Two legs on the right of a walking toy are rocked by links from one crank on the end of a shaft. Distances run outward from the toy's mid-plane; offsets are from the shaft's axis, y to the rear, z up, in mm.
- Shaft: steel hexagon, 3.0 over flats, ending at 22.0; two flats lie level when the links stand as given below. It must turn the crank without slack.
- Bearing: plain bore of 6.2, from 13.9 to 17.3.
- A coil spring, 4.0 inside and 5.2 outside, presses outward on the crank at 13.2 with 9 N.
- Rear link: eye of 7.2, from 25.0 to 27.0, centred at y 0.63, z −2.93.
- Front link: eye of 4.8, from 27.3 to 29.3, centred at y 1.87, z −2.34.
- Both links go on from outside and must stay on.
- Torque up to 0.04 N m; a forced leg puts 78 N on the front link.
- It must not be mistaken for the left crank.

Both link centres lie 3 mm off the axis, 26.5° apart, so one stepped crank can carry both. The rear link runs on a sheave of 7.4 mm and the front link on a pin of 4.6 mm that stands on it. The larger eye passes over the pin first. A screw in the pin's end, in a 1.8 mm pilot, then holds both links.

The sheave is 7.4 mm so that the pin stands wholly on it: their centres lie 1.38 mm apart, and 1.38 + 2.3 = 3.68 mm is within 3.7. On a sheave of 7.0 mm, which would suit the eye of 7.2, the pin overhangs by 0.18 mm. That is an undercut in a mould that opens along the shaft, and it leaves the rear link's eye only 0.02 mm to pass the step. An eye of 7.2 doesn't go on the larger sheave, so the rear links' designer is asked for eyes of 7.6 mm, which keep the play of 0.2 mm. The left crank's designer is asked for the same sheave and web as here.

It is an acetal injection moulding, which serves as journal and link bearing without bushes, and is coloured grey to tell it from the left one. The journal is 6.0 mm and its end face takes the spring.

The hexagonal bore is 2.92 over flats, a press fit of 0.08, and ends blind at 22.0, so the shaft's end sets the depth. Beyond the steel the plastic bends alone: 78 N × 6.3 mm on a 7.6 mm shoulder gives about 12 MPa. A web of 13.6 × 1.4 mm joins shoulder and sheave; its rim lies 0.1 mm beyond the sheave, which reaches 3 + 3.7 = 6.7 mm from the axis.

The part in build123d (millimetres):

```python
"""Right crank. The origin is on the shaft's axis at the toy's mid-plane; z runs outward, x to the rear and y down."""

import math
from build123d import *

HIP_Y, HIP_Z = 32.5, 48
RIB_DRAFT = 0.6
PLAY = 0.2
PILOT_D = 1.8
CRANK = Vector(0, 0, 56)
CLUTCH_X = 13.2
SHAFT_FLATS = 3
SHAFT_L = 44
SHAFT_GRIP = 0.08
OUTPUT_BORE = 3.6
JOURNAL_D = 6
SHOULDER_D = 7.6
CLUTCH_TEETH = 4
CLUTCH_H = 0.7
THROW, FRONT_ARM, REAR_ARM = 3, 18, 15  # the front leg is driven below its hip, the rear leg above: 12 degrees each way
FRONT_PIN, REAR_PIN = Vector(0, -HIP_Y, HIP_Z - FRONT_ARM), Vector(0, HIP_Y, HIP_Z + REAR_ARM)
FRONT_PHASE = math.degrees(math.atan2(CRANK.Z - FRONT_PIN.Z, HIP_Y)) + 90  # at mid stroke each throw stands square to the line from the shaft to its leg's pin
REAR_PHASE = math.degrees(math.atan2(REAR_PIN.Z - CRANK.Z, HIP_Y)) + 90
LINK_T = 2
LINK_PIN = 4.6
LINK_SCREW_L = 5
SHEAVE_D, WEB_D, WEB_T = 7.4, 13.6, 1.4  # the front link's pin stands wholly on the sheave, and the sheave on the web
REAR_LINK_X, FRONT_LINK_X = 25, 27.3
SHELL_X = 17.3
UP = Align.CENTER, Align.CENTER, Align.MIN
DOWN = Align.CENTER, Align.CENTER, Align.MAX


def sin(degrees):
    return math.sin(math.radians(degrees))


def cos(degrees):
    return math.cos(math.radians(degrees))


def both_sides(half):
    """The corners of a symmetric outline, from those on one side."""
    return [*half, *((-u, *rest) for u, *rest in half[::-1] if abs(u) > 0.01)]


def rounded(corners):
    """A flat outline from corners (u, v) or (u, v, radius)."""
    with BuildSketch() as shape:
        Polygon(*[corner[:2] for corner in corners], align=None)
        for corner in corners:
            if len(corner) > 2:
                fillet(shape.vertices().sort_by_distance(corner[:2])[0], corner[2])
    return shape.sketch.face()


def across(face, x0, x1, draft=RIB_DRAFT, edge=0):
    """A side-view outline drawn from x0 to x1, smaller toward x1; edge rounds its far end."""
    face = Plane.YZ.offset(x0) * face
    face = face if face.normal_at().X * (x1 - x0) > 0 else -face
    way = Vector(x1 - x0, 0, 0)
    body = Solid.extrude_taper(face, way, draft) if draft else Solid.extrude(face, way)
    return body.fillet(edge, body.faces().sort_by(Axis((0, 0, 0), way))[-1].edges()) if edge else body


def hub(z0, z1, d):
    return Solid.make_cone(d / 2, d / 2 - abs(z1 - z0) * math.tan(math.radians(RIB_DRAFT)), abs(z1 - z0), Plane((0, 0, z0), z_dir=(0, 0, z1 - z0)))


def clutch_teeth(play=0):
    """Ridges with flanks of 45 degrees, which cut the clutch's pockets in the left crank; the right one has none."""
    base = 0.4 + CLUTCH_H + play
    ridge = both_sides([(base + 0.1, CLUTCH_X - 0.1), (base - CLUTCH_H - play, CLUTCH_X + CLUTCH_H + play)])
    with BuildPart() as ridges:
        with PolarLocations(0, CLUTCH_TEETH):
            add(across(rounded(ridge), 0, JOURNAL_D, 0))
    return ridges.part


def hexagon(flats):
    with BuildSketch() as shape:
        RegularPolygon(flats / 2, 6, major_radius=False)
    return shape.sketch


hand = -1

sheave, crank_pin = ((hand * THROW * cos(phase), THROW * sin(phase)) for phase in (REAR_PHASE, FRONT_PHASE))
cheek, shoulder, end = REAR_LINK_X - PLAY, FRONT_LINK_X - 0.15, FRONT_LINK_X + LINK_T + PLAY
with BuildPart() as throw:
    add([hub(SHELL_X + PLAY, CLUTCH_X, JOURNAL_D + 0.04), hub(cheek - WEB_T, SHELL_X + PLAY, SHOULDER_D)])
    for centre, d, z0, z1 in (((0, 0), WEB_D, cheek - WEB_T, cheek), (sheave, SHEAVE_D, cheek, shoulder), (crank_pin, LINK_PIN, shoulder, end)):
        with Locations((*centre, z0)):
            Cylinder(d / 2, z1 - z0, align=UP)
    chamfer(throw.edges().group_by(Axis.Z)[-1], 0.2)
    extrude(hexagon(SHAFT_FLATS - SHAFT_GRIP), SHAFT_L / 2, mode=Mode.SUBTRACT)  # pressed on until the shaft bottoms
    with Locations((0, 0, CLUTCH_X)):
        Cone(OUTPUT_BORE / 2 + 0.1, SHAFT_FLATS / 2 - 0.1, 0.8, align=UP, mode=Mode.SUBTRACT)
    if hand > 0:
        add(clutch_teeth(0.02), mode=Mode.SUBTRACT)
    with Locations((*crank_pin, end)):
        Cylinder(PILOT_D / 2, LINK_SCREW_L + 0.6, align=DOWN, mode=Mode.SUBTRACT)

result = throw.part
```
